- Replaceable gripping face of a 150 mm bench vise, one on each jaw: 10,000 a year.
- It stands on a ledge and backs onto a flat iron seat. The seat is 149 mm long and ends 16 mm above the ledge; the grip must be 150 mm wide.
- The ledge sticks out up to 5 mm; the plate must project beyond it.
- Two countersunk M6 x 16 screws hold it, 70 mm apart and 8.75 mm above the ledge. Their heads are 11 mm across. At least 8 mm of thread must enter the iron, which is tapped 10.5 mm deep.
- Work is squeezed with up to 6 kN and must not slip in any direction. Nothing but the plate may touch it.
- Hammer blows, files and saws will stray onto it.

Slip in any direction calls for crossed teeth. Grooves of 90 degrees, 1.3 mm deep, run both ways at 45 degrees and leave diamonds with flat tips about 0.6 mm wide. Blunt tips chip less than sharp ones.

The plate is 150 x 17.5 x 9 mm. It stands 1.5 mm above the seat, so work and stray files meet hard steel before iron, and at least 4 mm beyond the ledge. The screw heads are sunk 2 mm, below the bottoms of the grooves. That puts 9 mm of thread into the casting and leaves about 4 mm of steel under the countersink.

C45 flat is sawn to length and countersunk, and two strokes of a ribbed broach cut the grooves; 10,000 a year pays for that tool. Induction hardening treats the teeth and leaves the back tough against blows. The back and edges are then ground, so the plate sits flat.

CAD program (FreeCAD, mm):

```python
"""Jaw plate, lying on its back: z points to the work, y up.

The origin is the middle of the back, 8.75 mm above the ledge.
"""

import FreeCAD as App
import Part
from FreeCAD import Vector
from math import sqrt

JAW_W = 150
PLATE_H, PLATE_T, TOOTH_PITCH, TOOTH_DEPTH, TOOTH_ANGLE = 17.5, 9, 4.5, 1.3, 45
JAW_SCREW_PITCH = 70
JAW_SCREW_SUNK = 2
JAW_SINK = 12
JAW_CLEAR = 6.6
JAW_SCREW_PLACES = [(-JAW_SCREW_PITCH / 2, 0), (JAW_SCREW_PITCH / 2, 0)]


def tooth_lines():
    """Where the grooves of the diamond pattern cross the plate's middle line."""
    count = int((JAW_W + PLATE_H) / 2 / TOOTH_PITCH)
    return [k * TOOTH_PITCH for k in range(-count, count + 1)]


plate = Part.makeBox(JAW_W, PLATE_H, PLATE_T, Vector(-JAW_W / 2, -PLATE_H / 2, 0))

side = TOOTH_DEPTH * sqrt(2)
for angle in (TOOTH_ANGLE, -TOOTH_ANGLE):
    groove = Part.makeBox(2 * PLATE_H, side, side, Vector(-PLATE_H, -side / 2, -side / 2))
    groove.rotate(Vector(0, 0, 0), Vector(1, 0, 0), 45)
    groove.rotate(Vector(0, 0, 0), Vector(0, 0, 1), angle)
    plate = plate.cut([groove.translated(Vector(x, 0, PLATE_T)) for x in tooth_lines()])

sink_z = PLATE_T - JAW_SCREW_SUNK
cone_h = (JAW_SINK - JAW_CLEAR) / 2  # 90 degree countersink
for x, y in JAW_SCREW_PLACES:
    plate = plate.cut(Part.makeCylinder(JAW_SINK / 2, JAW_SCREW_SUNK + 1, Vector(x, y, sink_z)))
    plate = plate.cut(
        Part.makeCone(JAW_CLEAR / 2, JAW_SINK / 2, cone_h, Vector(x, y, sink_z - cone_h))
    )
    plate = plate.cut(Part.makeCylinder(JAW_CLEAR / 2, PLATE_T + 2, Vector(x, y, -1)))

result = plate
Part.show(result)
```
